- Sits on a mower's wheel shaft between gearbox and wheel. It sets the wheel's place, and must keep long grass from winding into the shaft seal.
- Datum: the shaft's shoulder, 25 mm across; z outward. The shaft beyond is 20 mm.
- The wheel's hub, 32 mm across, starts at z 7.
- The gearbox nose is fixed, 56 mm across, and ends at z −2 with the seal in its face. Behind z −10 it widens.
- The wheel's dish leaves room 90 mm across.
- An M12 nut clamps hub, spacer and shoulder together: allow 20 kN.
- Turns with the wheel at 75 rpm in wet grass and grit.
- 1,200 a year.

One turned piece does both jobs: a collar for the clamping and a cup for the grass.

The collar is 7 mm long from shoulder to hub, and 32 mm across on the hub's side to match it. On the shoulder's side, between 25 mm and the chamfered bore, 151 mm² carry 20 kN at 132 MPa, which the bar steel bears. The bore is 20.2 mm, an easy slip fit, as the nut does the holding.

The cup is a 3 mm disc, 64 mm across, with a lip 2 mm thick that reaches 5 mm back. It covers the last 3 mm of the nose with 2 mm of air all round, so grass has to turn a corner to reach the seal and nothing rubs.

Everything is round about one axis, so it comes off the lathe in two chuckings. Free-cutting steel suits 1,200 a year, and zinc plating keeps off rust.

The part in build123d (millimetres):

```python
"""Wheel spacer."""

from build123d import *

HUB_D = 32
SPACER_D, SPACER_L, SPACER_T = 64, 7, 3
SPACER_LIP, SPACER_WALL, SPACER_BORE = 5, 2, 20.2


def outline(corners, plane=Plane.XY, radius=0):
    """A polygon on a plane, with rounded corners if a radius is given."""
    with BuildSketch(plane) as sketch:
        Polygon(*anticlockwise(corners), align=None)
        if radius:
            fillet(sketch.vertices(), radius)
    return sketch.sketch


def anticlockwise(corners):
    corners = list(corners)
    area = sum(a[0] * b[1] - b[0] * a[1] for a, b in zip(corners, corners[1:] + corners[:1]))
    return corners if area > 0 else corners[::-1]


def turn(profile, mode=Mode.ADD, at=(0, 0)):
    """Revolves a profile of (radius, z) corners about an upright axis."""
    revolve(outline(profile, Plane.XZ.shift_origin((at[0], 0, 0)).offset(-at[1])), Axis((*at, 0), (0, 0, 1)), mode=mode)


r, bore, hub = SPACER_D / 2, SPACER_BORE / 2, HUB_D / 2
with BuildPart() as spacer:
    turn([(bore + 0.3, 0), (r - SPACER_WALL, 0), (r - SPACER_WALL, -SPACER_LIP), (r, -SPACER_LIP), (r, SPACER_T - 1),
          (r - 1, SPACER_T), (hub, SPACER_T), (hub, SPACER_L - 0.5), (hub - 0.5, SPACER_L), (bore, SPACER_L), (bore, 0.3)])

result = spacer.part
```
